Customers bolt their grippers to this part, the last one on a 5 kg robot arm. The tool side must follow ISO 9409-1-31.5-4-M5: 40 mm outside, a 20 mm H7 recess, four M5 on a 31.5 mm circle at 45°, and a 5 mm H7 dowel hole on that circle at 0°.

Behind it is a hub, whose front face is the datum. The hub has a centring spigot 36.98 mm across and 1.7 mm high, and four M4 threads on a 12.5 mm circle at 45°. Two 3 mm spring pins stand 4 mm out of it at y = +16 and y = -15. The tool face must lie 12 mm in front of the datum.

The drive turns it with up to 19 N m, and the payload pulls with 50 N. Tools are changed often, in coolant spray. Yearly need: 150.

Frequent tool changes in coolant call for threads and a locating bore that don't corrode, so this is stainless 303, turned from bar and then drilled, tapped and reamed.

The rear has a 37 mm recess, 1.5 mm deep, that centres on the hub's spigot. The spigot is 0.2 mm higher, so the faces meet inside and the rim stays clear. Four M4 screws go through a 3 mm web at the bottom of the 20 mm tool recess. Their heads lie below the tool face, with 5 mm left above them for a tool's spigot.

At about 5.6 kN each, the screws hold 4 × 5600 × 0.15 × 6.25 mm = 21 N m by friction, just over the 19 N m peak. The two drive pins back them up, and their unequal radii let the flange go on only one way round.

The M5 threads are 8 mm deep, and their drilled holes stop 1.2 mm short of the rear face. That is for the flat bottoms drawn, 10.8 mm deep: the 118° point of a 4.2 mm drill is 1.26 mm long and would just prick through. So drill them 10 mm deep at full diameter, which leaves 0.7 mm under the point and 2 mm for the tap's lead.

CAD program (FreeCAD, mm):

```python
"""Tool flange."""

import math
import FreeCAD as App
import Part
from FreeCAD import Vector

FLANGE_X = 75  # wrist centre to the tool flange
PITCH = {2.5: 0.45, 3: 0.5, 4: 0.7, 5: 0.8, 6: 1, 8: 1.25, 10: 1.5}
CLEARANCE = {2.5: 2.9, 3: 3.4, 4: 4.5, 5: 5.5, 6: 6.6, 10: 11}
DOWEL, DOWEL_DEPTH, DOWEL_PLAY = 3, 4, 0.8  # spring pins between hub and flange: diameter, how far each goes into either part, and the room at its end
FLAT_14_TOP = 22
WRIST_FACE = 30
ADAPTER = 5
FLANGE_DIAMETER, FLANGE_RING, FLANGE_RECESS, FLANGE_DOWEL = 40, 31.5, 20, 5  # ISO 9409-1-31.5-4-M5
HUB_LENGTH, HUB_SPIGOT, HUB_RING, FLANGE_WEB = 6, (37, 1.5), 12.5, 3  # the hub under the flange keeps the reducer's screws off the tool's face
DRIVE_PINS = (0, 16), (0, -15)  # two dowels between hub and flange, at unequal radii so that it goes on one way


def polar(radius, angle):
    return radius * math.cos(math.radians(angle)), radius * math.sin(math.radians(angle))


def ring(count, diameter, phase=0):
    return tuple(polar(diameter / 2, phase + k * 360 / count) for k in range(count))


FLANGE_LENGTH = FLANGE_X - WRIST_FACE - ADAPTER - FLAT_14_TOP - HUB_LENGTH


def drilled(z, spots, d, depth):
    """Plain holes, from z down."""
    return [Part.makeCylinder(d / 2, depth, Vector(x, y, z - depth)) for x, y in spots]


def tapped(z, spots, size, depth):
    return drilled(z, spots, size, depth) + drilled(z, spots, size - PITCH[size], depth + 3.5 * PITCH[size])


def turned(profile):
    """Body of revolution about z, through points (diameter, height)."""
    points = [Vector(d / 2, 0, z) for d, z in profile]
    face = Part.Face(Part.makePolygon(points + points[:1]))
    return face.revolve(Vector(0, 0, 0), Vector(0, 0, 1), 360)


edge = 0.3
spigot, bottom = HUB_SPIGOT[0], -HUB_SPIGOT[1]
TOOL_FLANGE = turned([
    # outside
    (FLANGE_DIAMETER - 2 * edge, bottom),
    (FLANGE_DIAMETER, bottom + edge),
    (FLANGE_DIAMETER, FLANGE_LENGTH - edge),
    (FLANGE_DIAMETER - 2 * edge, FLANGE_LENGTH),
    # recess
    (FLANGE_RECESS + 2 * edge, FLANGE_LENGTH),
    (FLANGE_RECESS, FLANGE_LENGTH - edge),
    (FLANGE_RECESS, FLANGE_WEB),
    (0, FLANGE_WEB),
    # seat of the hub's spigot
    (0, 0),
    (spigot, 0),
    (spigot, bottom + edge),
    (spigot + 2 * edge, bottom),
])
FLANGE_BOLTS = drilled(FLANGE_WEB, ring(4, HUB_RING, 45), CLEARANCE[4], FLANGE_WEB)
FLANGE_PIN_HOLES = [Part.makeCylinder(DOWEL / 2, DOWEL_DEPTH + DOWEL_PLAY, Vector(x, y, 0)) for x, y in DRIVE_PINS]
FLANGE_THREADS = tapped(FLANGE_LENGTH, ring(4, FLANGE_RING, 45), 5, 8)
FLANGE_DOWEL_HOLE = drilled(FLANGE_LENGTH, ring(1, FLANGE_RING), FLANGE_DOWEL, 6)

result = TOOL_FLANGE
for hole in FLANGE_BOLTS + FLANGE_PIN_HOLES + FLANGE_THREADS + FLANGE_DOWEL_HOLE:
    result = result.cut(hole)
result = result.removeSplitter()
Part.show(result)
```
